Used label backing winds on an upright 50 mm mandrel, up to about 195 mm across. A disc under the mandrel must carry the roll's lower edge and turn with it, at up to 212 rpm, starting and stopping with each label through a clutch that slips at about 0.35 Nm.

From the mandrel's axis: a bush of 14 mm outside diameter runs through the disc into the mandrel and centres both. The mandrel's foot has two M4 threads, 17 mm either side. A 3 mm clamping pin stands 25 mm out, a quarter turn from those threads, and passes through the disc to rest on a 58 mm friction disc glued underneath. Between that friction disc and the backing's edge there is 4 mm. The nearest neighbour is the label web, which runs past 108 mm from the axis with its lower edge level with the disc's top; a roller's collar is 113 mm from the axis. We make 40 machines a year.

A full roll of 195 mm needs a support slightly larger, and the passing label web keeps the radius under 108 mm. At 210 mm across, the disc shows 7.5 mm beyond the roll and clears the web by 3 mm and the collar by 8 mm.

The stack leaves exactly 4 mm, so it is laser-cut from 4 mm 6061-T6 and tumbled to break the edges that hands and backing touch. The 14 mm centre is reamed for the bush, which aligns disc and mandrel. The two M4 screws are countersunk from below, because the friction disc is glued over them. A 4 mm hole lets the 3 mm pin through freely.

Three windows between radii of 38 and 80 mm take out about a third of the metal, which matters for a disc that is started with every label. Three 24 mm spokes remain, and the solid middle is wider than the 58 mm friction disc, so the glue has full support.

The part in build123d (millimetres):

```python
"""Rewind disc."""

import math
from build123d import *

def polar(length, angle, start=(0, 0)):
    """The place that lies so far from start, in that direction."""
    return start[0] + length * math.cos(math.radians(angle)), start[1] + length * math.sin(math.radians(angle))


CLEAR = {3: 3.4, 4: 4.5, 5: 5.5, 6: 6.6, 8: 9, 10: 11, 12: 13.5}  # ISO 273, medium
REWIND_D = 210
REWIND_T = 4
REWIND_WINDOW = (38, 80)
REWIND_SPOKE = 24
MANDREL_BUSH = (12, 14, 15)
MANDREL_PCD = 34
LINER_PIN_R = 25
LINER_TIP_HOLE = 4
NZ = (0, 0, -1)
SIDES = (-1, 1)


def facing(point, way, x=None):
    """A place on a face, with z pointing out of it."""
    return Location(Plane(origin=point, x_dir=x, z_dir=way))


def pair(point, span, angle=0):
    return [polar(s * span / 2, angle, point) for s in SIDES]


def disc(d, z0, z1, mode=Mode.ADD):
    with Locations((0, 0, (z0 + z1) / 2)):
        Cylinder(d / 2, abs(z1 - z0), mode=mode)


def countersunk(m):
    CounterSinkHole(CLEAR[m] / 2, 1.12 * m, counter_sink_angle=90)


with BuildSketch() as windows:
    Circle(REWIND_WINDOW[1])
    Circle(REWIND_WINDOW[0], mode=Mode.SUBTRACT)
    with PolarLocations(0, 3):
        Rectangle(REWIND_D, REWIND_SPOKE, align=(Align.MIN, Align.CENTER), mode=Mode.SUBTRACT)
    fillet(windows.vertices(), 10)
with BuildPart() as plate:
    disc(REWIND_D, 0, REWIND_T)
    extrude(windows.sketch, REWIND_T, mode=Mode.SUBTRACT)
    Hole(MANDREL_BUSH[1] / 2)
    with Locations((LINER_PIN_R, 0)):
        Hole(LINER_TIP_HOLE / 2)
    with Locations(*[facing((*p, 0), NZ) for p in pair((0, 0), MANDREL_PCD, 90)]):
        countersunk(4)

result = plate.part
```
